- A spring-driven lever in a 200 A switch has to end its 20 degree swing on this piece, in both directions.
- It stands on a 6 mm steel frame plate, 32 mm from the lever's shaft, square to the plate.
- Distances from the frame's face: lever 11.2 to 15.2 mm, cam 15.5 to 19.5, driver 22 to 26. All three swing past it, with arc slots 18 mm wide on the 32 mm radius.
- The enclosure's wall is 35 mm from the frame's face.
- Blow from the lever: about 10 kN, an estimate; afterwards a steady 0.7 kN.
- Indoors, greased mechanism. 1,500 a year.

A 10 kN blow in the lever's plane bends a post that is held at one end only. I turn it from S355 bar, 16 mm in diameter, which leaves 1 mm on each side in the 18 mm slots. A collar of 22 x 2 mm sits on the frame, sets the post square for welding and shortens the lever arm to 11.2 mm. That gives 10,000 x 11.2 / 402 = 279 MPa, under the 345 MPa yield of bar thick enough for the collar. A 12 mm post would see about 660 MPa and bend. The margin is thin for an estimated load, so an endurance test has to confirm it.

The tenon is 6 mm long, flush with the back of the plate. The post reaches 28 mm, so its full diameter passes the driver, and a 1.5 mm chamfer helps the plates on. It is zinc-plated after welding.

The model, in CadQuery:

```python
"""Stop post."""

import cadquery as cq

HEAVY = 6
STOP = 16
STOP_POST = (STOP, 28, HEAVY, 1.5, 22, 2)


def collared(diameter, length, tenon, lead_in, collar, seat):
    """Its collar stands on z = 0 and sets it square for welding; the tenon points down."""
    return (
        cq.Workplane("XY", origin=(0, 0, -tenon))
        .circle(diameter / 2)
        .extrude(tenon + length)
        .edges(">Z")
        .chamfer(lead_in)
        .union(cq.Workplane("XY").circle(collar / 2).extrude(seat))
    )


result = collared(*STOP_POST)
```
